Design the first bending length of a magnetically steered catheter. It joins the hard coupling to the first magnetic segment, a 2 mm silicone rod, and springs back straight.

Measure from the coupling's end face. A resin prong stands on it: 1.4 mm across at the face, narrowing to 1.1 mm within 0.15 mm, plain to 2.8 mm, then a 1.4 mm barb tapering to 0.7 mm at 4 mm. A silicone tube of 2 mm bore surrounds the first 6 mm.

It must bend 90° any way. At 10 mT the field offers up to 108 µN m, most of it needed to lift the body beyond. It also takes a 0.5 N pull, and 1 N once in proof. The segment must start within 20 mm of the face. Yearly need: 30.

Most of the torque is spoken for, so bending must cost very little. I use Shore 00-30 silicone of about 69 kPa, injected by syringe into a small split mould with the coupling, tube and segment already in place. It cures onto all three, once the resin prong is primed, and no glue is needed.

The diameter is 2 mm, flush with the segment and filling the tube. The length is 17 mm: 6 mm held in the tube and 11 mm free. The free part takes 69 kPa x 0.785 mm⁴ / 11 mm = 4.9 µN m a radian, so 8 µN m for 90°, and its skin strains 14%.

The cavity at its root is the prong itself. The silicone locks behind the barb, where 0.3 mm remains all round, or 1.6 mm². If that ring carried the whole pull it would see 310 kPa in service and 620 in proof, against about 1400 at tearing.

The model, in CadQuery:

```python
"""Base flexure. Its tail is cast inside the sleeve and round the prong; the rest is the first hinge."""

import cadquery as cq

BODY_D = 2
BASE_L = 17
PRONG_D, PRONG_L, PRONG_ROOT = 1.1, 4, 0.15  # the tail is cast round it
BARB_D, BARB_L, BARB_TIP_D = 1.4, 1.2, 0.7


def rod(length):
    """Shore 00-30 silicone with 0.1% red pigment."""
    return cq.Workplane("YZ").circle(BODY_D / 2).extrude(length)


def prong():
    """The coupling's barbed anchor in the tail."""
    return (
        cq.Workplane("XY")
        .polyline([
            (0, 0), (0, PRONG_D / 2 + PRONG_ROOT), (PRONG_ROOT, PRONG_D / 2), (PRONG_L - BARB_L, PRONG_D / 2),
            (PRONG_L - BARB_L, BARB_D / 2), (PRONG_L, BARB_TIP_D / 2), (PRONG_L, 0),
        ])
        .close()
        .revolve(360, (0, 0, 0), (1, 0, 0))
    )


result = rod(BASE_L).cut(prong())
```
